Under a lamp's bar, this hollow axle lets a yoke turn by 161° either way while a 3.2 mm cable in a 4.2 mm sleeve passes through and is held against pulling. It sits in a 9 mm hole in the bar's 1.2 mm steel wall, without entering the bore; below the bar's underside come a 0.5 mm nylon washer, the 2 mm yoke with an 8.2 mm hole and its top 5.1 mm down, another such nylon washer, a 0.8 mm washer that must not turn, a disc spring 0.7 mm high and an M8 x 0.5 ring nut 2.5 mm thick. The spring presses with 115 N, the lamp head may be pulled down with 50 N and the yoke pushed sideways with 210 N, a stop pin circles 9.7 mm from the axis, and 80,000 are needed a year.

A cable through the middle and an M8 fine thread outside leave a wall of 1.2 mm between the thread's root and a 5 mm bore, and 1 mm at the flats. That is enough: 165 N over some 23 mm² of threaded section is 7 MPa. Mild steel is turned from bar and silver-brazed into the 9 mm hole by a spigot that ends flush inside.

The 16 mm collar is 4.6 mm thick, which puts the yoke at its height with the upper nylon washer between, and it clears the stop pin by 1.7 mm. Its thickness also leaves room for a tapped M3 hole from the side. A nylon grub screw there presses on the sleeve and holds the cable.

The yoke turns on a plain 8 mm journal. From the yoke's underside down, two flats, 7 mm apart, key the washer that must not turn. The bore's mouths are rounded by 0.7 mm so that they don't cut the cable's sheath.

The model, in CadQuery:

```python
"""Pan pivot. Two flats on its thread hold the keyed washer; a nylon grub screw in the collar grips the cable through its sleeve."""

import cadquery as cq

M3 = 3
BAR_WALL = 1.2
MOUTH_R = 0.7
SPIGOT_HOLE = 9
BRAZE_PLAY = 0.2
SPIGOT_D = SPIGOT_HOLE - BRAZE_PLAY
YOKE_T = 2
COLLAR_D = 16
COLLAR_T = 4.6
KEYED_T = 0.8
PAN_NUT_T = 2.5
PAN_D = 8
PAN_FLATS = 7
PAN_TIP = 0.3
PIVOT_BORE = 5
NYLON_T = 0.5
PAN_SPRING_H = 0.7
YOKE_GAP = COLLAR_T + NYLON_T
KEYED_Z = -YOKE_GAP - YOKE_T - NYLON_T - KEYED_T
PAN_NUT_Z = KEYED_Z - PAN_SPRING_H - PAN_NUT_T
PIVOT_END = PAN_NUT_Z - PAN_TIP

r, bore = PAN_D / 2, PIVOT_BORE / 2
pivot = (
    cq.Workplane("XZ")
    .polyline([(bore, PIVOT_END), (r - PAN_TIP, PIVOT_END), (r, PAN_NUT_Z), (r, -COLLAR_T), (COLLAR_D / 2, -COLLAR_T), (COLLAR_D / 2, 0),
               (SPIGOT_D / 2, 0), (SPIGOT_D / 2, BAR_WALL), (bore, BAR_WALL)])
    .close()
    .revolve(360, (0, 0, 0), (0, 1, 0))
    .edges(cq.selectors.RadiusNthSelector(0))
    .fillet(MOUTH_R)
)
flats = (
    cq.Workplane("XY", origin=(0, 0, -YOKE_GAP - YOKE_T))
    .rarray(PAN_FLATS + PAN_D, 1, 2, 1)
    .rect(PAN_D, PAN_D)
    .extrude(-PAN_D)
)
grub_hole = cq.Workplane("XZ").center(0, -COLLAR_T / 2).circle(M3 / 2).extrude(-COLLAR_D)

result = pivot.cut(flats).cut(grub_hole)
```
